This latch keeps a server rail's front pins in the rack post. From the bracket's flange and web, x runs back, y inward, z up from the centre line (mm).

- Pivot: upright 2.5 pin at x 15.5, y −5, between lugs 14.08 apart.
- Bracket window: x 7.7 to 29.8, z ±8.9; web 1.21 thick, inner face at y 0.
- Post: edge at y 1.7, up to 3 thick, rear face at x 0 or x −5.5. It pushes the latch open as the rail goes in.
- Shut on either post, nothing beyond y 3: a slide passes there.
- Stop for an 8° swing: a tab at y −11.4, x 24.4 to 28.3, z −7 to −3.5.
- Torsion spring on the pin: coil 5.4 across, 7 long; one leg presses forward at x 9, y 0.4.
- Holds 250 N; opens under 30 N at its front.
- Dry indoor air; 100,000 a year.

Two post positions need two pairs of barbs, with faces 3.2 and 8.7 mm before the flange. The near pair is 2.3 mm long, which leaves 3.2 mm between the pairs for a 3 mm post. So the latch shuts fully on either post, its inner face at y 2.81. The barbs reach back to y 0, 1.7 mm over the post, and have sloped fronts for the post to ride up.

They bear about 5.9 mm inboard of the pivot, so a pull shuts the latch. Two feet then stand on the bracket's web.

A leaning jog passes through the window to the tail, which meets the stop. The cheeks that hold the pin are bent from this jog, so the pull goes straight to the pin.

The piece is 0.91 mm DC01 from a progressive die. I estimate peaks near 800 MPa in the barbs' roots, to be tested, so the roots have a 1.5 mm radius and the latch is case-hardened.

The model, in CadQuery:

```python
"""Front latch."""

import cadquery as cq
from math import cos, radians, sin, tan

OUTWARD = cq.Vector(0, -1, 0)
UP = cq.Vector(0, 0, 1)
SIDES = (1, -1)
T = 1.21
R = 0.65
THIN, THIN_R = 0.91, 0.5  # the latch's sheet, and its inside bend radius
PLAY, SLIP, RUN = 0.1, 0.15, 0.2  # gaps: cheek to tail, cheek to lug, and at the pin, post and window
PIN_Y = -5.85
HOLE_SPAN = 465.1
OPENING = 450
POST_Y = PIN_Y + (HOLE_SPAN - OPENING) / 2
PIN_STEP = 5.5
FLANGE_Z = 21.8
WINDOW_X = (7.7, 29.8)
WINDOW_Z = 8.9
LUG_W, LUG_Z, GUARD_X = 6, WINDOW_Z - R, (24.4, 28.3)  # tabs stand a bend's radius inside the window
LATCH_AT = cq.Vector(15.5, -5)
LATCH_PIN = 2.5
HOOK_Y = POST_Y + RUN  # all that passes a post stays inside it
BARB_X, BARB_H, BARB_RAMP, BARB_ROOT = 3.2, 1.9, 65, 1.5  # square barbs with a lead-in, and round roots
BARBS = [(BARB_X + PIN_STEP, 3.3), (BARB_X, 2.3)]  # face and length, for round and for square holes; the latch shuts fully on both, so the slide passes it
LATCH_X, LATCH_Z, TAIL_Z, LATCH_BACK, LATCH_JOG = (-sum(BARBS[0]), 29), 6.4, 3.5, -9.2, 13
FOOT_X = (2.2, 5.5)  # the closed latch stands on the bracket
CHEEK_Y, CHEEK_ROOT, CHEEK_RELIEF = -2.2, 5, 1  # two cheeks, bent from the jog, take a pull straight to the pin
DIMPLE_X, DIMPLE_D, DIMPLE_H = 26.2, 2.6, 0.6  # clear of the tail's edge


def plate(plane, depth, corners, radius=0):
    """An outline, extruded along its plane's normal; a corner's third number is its radius."""
    points = [cq.Vector(c[0], c[1]) for c in corners]
    outline, last = cq.Workplane(plane), None
    for k, (corner, point) in enumerate(zip(corners, points)):
        before, after = ((points[n % len(points)] - point).normalized() for n in (k - 1, k + 1))
        r, half = (*corner, radius)[2], before.getAngle(after) / 2
        cut = r / tan(half)
        start, end = point + before * cut, point + after * cut
        if last is None:
            outline = outline.moveTo(start.x, start.y)
        elif (start - last).Length > 1e-6:
            outline = outline.lineTo(start.x, start.y)
        if cut > 1e-6:
            middle = point + (before + after).normalized() * (r / sin(half) - r)
            outline = outline.threePointArc((middle.x, middle.y), (end.x, end.y))
        last = end
    return outline.close().extrude(depth)


def bent(plane, width, t, radius, corners):
    """Bent sheet, by the corners of its middle plane; a corner's third number is its own inside radius."""
    points = [cq.Vector(c[0], c[1]) for c in corners]
    ways = [(b - a).normalized() for a, b in zip(points, points[1:])]
    faces = {1: [], -1: []}
    for corner, point, a, b in zip(corners, points, ways[:1] + ways, ways + ways[-1:]):
        mitre, turn = UP.cross(a + b) * (t / 2 / (1 + a.dot(b))), a.cross(b).z
        for s in SIDES:
            r = (corner[2] if len(corner) > 2 else radius) + t * (s * turn < 0) if abs(turn) > 1e-6 else 0
            place = point + mitre * s
            faces[s].append((place.x, place.y, r))
    return plate(plane, width, faces[1] + faces[-1][::-1])


def both(half):
    """The upper half of an outline, with its mirror image."""
    return half[::-1] + [(c[0], -c[1], *c[2:]) for c in half if c[1]]


def box(xs, zs):
    return [(xs[0], zs[0]), (xs[1], zs[0]), (xs[1], zs[1]), (xs[0], zs[1])]


def jog_x(y):
    """Middle of the front latch's jog; it passes the window's edge."""
    return WINDOW_X[0] + RUN + THIN / 2 / cos(radians(LATCH_JOG)) - y * tan(radians(LATCH_JOG))


(nose, tail), leg, crest, wide = LATCH_X, HOOK_Y + THIN / 2, HOOK_Y - BARB_H, LATCH_Z + BARB_ROOT
lug, foot = LUG_Z - T - SLIP - THIN / 2, LATCH_Z + THIN_R + THIN / 2
body, lug_x = lug - THIN / 2 - THIN_R, (LATCH_AT.x - LUG_W / 2, LATCH_AT.x + LUG_W / 2)
roots = [corner for x, length in BARBS for corner in ((-x - length, LATCH_Z, BARB_ROOT), (-x - length, wide), (-x, wide), (-x, LATCH_Z, BARB_ROOT))]
upper = [(nose + 1.2, 0, 3), *roots[1:], (lug_x[0] - 1, LATCH_Z), (lug_x[0], lug + THIN / 2), (lug_x[1], lug + THIN / 2, 0.5), (lug_x[1], TAIL_Z, 0.8)]
wing = [(tail, TAIL_Z, 2.5), (tail, -TAIL_Z), (GUARD_X[1], -TAIL_Z), (GUARD_X[1], -LATCH_Z, 0.5), (GUARD_X[0], -LATCH_Z, 0.5), (GUARD_X[0], -TAIL_Z, 0.5)]
jog = radians(LATCH_JOG)
top, across, down = cq.Vector(jog_x(CHEEK_Y), CHEEK_Y), cq.Vector(cos(jog), sin(jog)), cq.Vector(sin(jog), -cos(jog))
start, knee, heel, end = ((top + across * a + down * d).toTuple()[:2] for a, d in ((-THIN, 0), (2, 0), (2, CHEEK_ROOT), (-THIN, CHEEK_ROOT)))
sole = LATCH_BACK + THIN / 2 + PLAY  # backs the tail when that is pressed on its stop
cheek = [start, (*knee, 2), (lug_x[1], LATCH_AT.y + LUG_W / 2, 2.5), (lug_x[1], sole, 0.5), (LATCH_AT.x - 1, sole, 2), (*heel, 1), end]

strip = [(nose, leg), (jog_x(leg), leg), (jog_x(LATCH_BACK), LATCH_BACK), (tail, LATCH_BACK)]
latch = bent(cq.Plane.XY(origin=(0, 0, -wide)), 2 * wide, THIN, THIN_R, strip)
latch = latch.intersect(plate(cq.Plane.XZ(origin=(0, 5, 0)), 20, both(upper) + wing[::-1]))
for s in SIDES:
    relief = box((-CHEEK_RELIEF, CHEEK_ROOT + CHEEK_RELIEF), (-s * body, -s * wide))
    latch = latch.cut(plate(cq.Plane(top - across * THIN, down, across), 2 * THIN, relief, THIN / 2))
    flap = bent(cq.Plane(top, across, down), 2 * CHEEK_ROOT, THIN, THIN_R, [(0, s * body), (0, s * lug), (2 * LUG_W, s * lug)])
    latch = latch.union(flap.intersect(plate(cq.Plane.XY(), s * FLANGE_Z, cheek)))
    latch = latch.union(bent(cq.Plane.YZ(origin=(FOOT_X[0], 0, 0)), FOOT_X[1] - FOOT_X[0], THIN, THIN_R, [(leg, s * LATCH_Z), (leg, s * foot), (0, s * foot)]))
    for x, length in BARBS:
        toe, wall = -x - length, s * (foot + BARB_ROOT)
        tooth = [(-x, leg + THIN), (-x, crest, 0.5), (toe + BARB_H / tan(radians(BARB_RAMP)), crest, 0.8), (toe, HOOK_Y), (toe, leg + THIN)]
        barb = bent(cq.Plane.YZ(origin=(toe, 0, 0)), length, THIN, THIN_R, [(leg, s * wide), (leg, wall), (crest, wall)])
        latch = latch.union(barb.intersect(plate(cq.Plane.XY(), s * FLANGE_Z, tooth)))

pin_hole = cq.Workplane("XY", origin=(LATCH_AT.x, LATCH_AT.y, 0)).circle((LATCH_PIN + RUN) / 2).extrude(WINDOW_Z, both=True)
latch = latch.cut(pin_hole)

bump, hollow = (
    cq.Solid.makeCone(DIMPLE_D / 2 + DIMPLE_H, DIMPLE_D / 2, DIMPLE_H, cq.Vector(DIMPLE_X, y, 0), OUTWARD)
    for y in (LATCH_BACK - THIN / 2, LATCH_BACK + THIN / 2)
)
latch = latch.union(cq.Workplane(obj=bump)).cut(cq.Workplane(obj=hollow))

result = latch
```
